A gripper lifts plastic bins by their rims, and a pad at the end of its crossbar keeps the bin from sliding lengthways. This is the pad for one hand.

The crossbar is a tube 40 mm deep and 60 mm high, with an open end. Its bin-side wall has two 9 mm holes, 12 mm above and below mid-height and 11 mm from the end. They can be reached from behind, through two 14 mm holes in the back wall.

The rim's underside rests 5 mm above the bar's mid-height. The rim is 40 mm high, its outer edge is 5 mm from the bar, and its end lies 25 mm inside the bar's end. Its corner is rounded to 60 mm. Leave 3 mm of play at the end. A sudden stop pushes the rim's end against the pad with 320 N.

It must not mark the bin, must stand wash water, and should keep water out of the bar. 160 a year.

Acetal is softer than a metal jaw, slides well and hardly takes up water. At 160 a year the pad is milled from a block; a mould would not pay.

It is 30 mm wide. A rebate 22 mm long takes the end of the bar, and an 8 mm cheek beyond it closes the tube. That puts the inner face 3 mm from the rim's end. The 14 mm holes in the bar's back wall would still let wash water in, so a plastic plug is pressed into each once the screws are tight. The bar has four more such holes, behind the ledges that carry the rim: its designer is asked to plug them alike, 14 mm in a 3 mm wall.

The nose reaches 60 mm past the bar and 28 mm above the rim's underside. It therefore reaches past all but the last 5 mm of the rim's rounded corner, and takes the 320 N only 9 degrees off square, over 28 mm of height.

Two M8 threads, 25 mm deep, give the screws a long hold in plastic. The rebate's rounded corner lies below the bar, so the bar seats on flat faces. Below the nose the pad narrows and then widens into a foot, 109 mm deep. The outline's corners toward the bin are rounded, and the upright edge at the nose's tip, on the rim's side, is rounded to 5 mm. The rim's rounded corner lands on just that edge, and if it were square, a sudden stop would dent a plastic rim there. On the round, 320 N over 28 mm is 11.4 N/mm. By Hertz's formula for line contact, with moduli of 1000 MPa for a polyethylene rim and 2800 MPa for acetal, that presses the rim with 26 MPa at most; it would take about 40 MPa to leave a dent. The round also lets the rim slide 3.7 mm before it touches, 0.7 mm more than the gap at the inner face.

The part in CadQuery (millimetres):

```python
"""Jaw pad. x points from the bar's back toward the bin, y up, and z outward along the bar. The bar's mid-height is at y = 210, its end at z = 7."""

import math
import cadquery as cq

PITCH = 1.25  # M8, ISO 261, coarse
TAP_DRILL = 6.8

FINGER_NOTCH = (190, 10.5)  # only the second value is used here: the radius of the rebate's corner
PAD = [(0, 0), (114, 0), (70, 117), (68, 185), (100, 189), (100, 243), (0, 243)]
PAD_WIDTH = 30
NOSE_ROUND = (5, 4.8)  # on the upright edge where the rim's corner lands: radius and width, a little less so that it crosses the tip's own round corners cleanly
JAW_BAR, JAW_BAR_Z, PAD_CHEEK = (40, 60, 3, 3), 210, 8  # the bar lies in a rebate of each pad, whose cheek closes its end
PAD_BOLTS = (8, 25, JAW_BAR[2], (-12, 12))  # thread, length, what they clamp, and where they stand


def pad_holes():
    """Tapped holes in the rebate's upright face, with the tap drill's point beyond the thread."""
    m, length, grip, spots = PAD_BOLTS
    depth = math.ceil(length - grip + 2 * PITCH)
    drilled = depth + 3 * PITCH  # how deep the drill's full diameter goes
    r = TAP_DRILL / 2
    hole = (
        cq.Workplane("XY", origin=(JAW_BAR[0], JAW_BAR_Z, -PAD_CHEEK / 2))
        .polyline([(0, 0), (drilled + 0.6 * r, 0), (drilled, r), (depth, r), (depth, m / 2), (0, m / 2)])
        .close()
        .revolve(360, (0, 0, 0), (1, 0, 0))
    )
    return [hole.translate((0, spot, 0)) for spot in spots]


def pad_rebate():
    """It runs out over the pad's back and top, and its round corner lies under the bar."""
    corner = FINGER_NOTCH[1]
    return (
        cq.Workplane("XY", origin=(0, JAW_BAR_Z + JAW_BAR[1] / 2 - corner, -PAD_WIDTH / 2))
        .rect(2 * JAW_BAR[0], 2 * JAW_BAR[1])
        .extrude(PAD_WIDTH - PAD_CHEEK)
        .edges("|Z")
        .fillet(corner)
    )


jaw = (
    cq.Workplane("XY", origin=(0, 0, -PAD_WIDTH / 2))
    .polyline(PAD)
    .close()
    .extrude(PAD_WIDTH)
    .edges("|Z")
    .filter(lambda e: abs(e.Center().x - PAD[-2][0]) < 0.01)
    .fillet(3)
    .edges("|Z")
    .filter(lambda e: any(math.dist((e.Center().x, e.Center().y), corner) < 0.01 for corner in PAD[1:4]))
    .fillet(11)
)

# what the round takes off the nose
r = NOSE_ROUND[0]
nose = (
    cq.Workplane("XZ", origin=(PAD[-2][0] - NOSE_ROUND[1], PAD[3][1], r - PAD_WIDTH / 2))
    .moveTo(r, 0)
    .lineTo(2 * r, 0)
    .lineTo(2 * r, -2 * r)
    .lineTo(0, -2 * r)
    .lineTo(0, -r)
    .threePointArc((r * math.sqrt(0.5), -r * math.sqrt(0.5)), (r, 0))
    .close()
    .extrude(-PAD[-1][1])
)

jaw = jaw.cut(nose).cut(pad_rebate())
for hole in pad_holes():
    jaw = jaw.cut(hole)

result = jaw
```
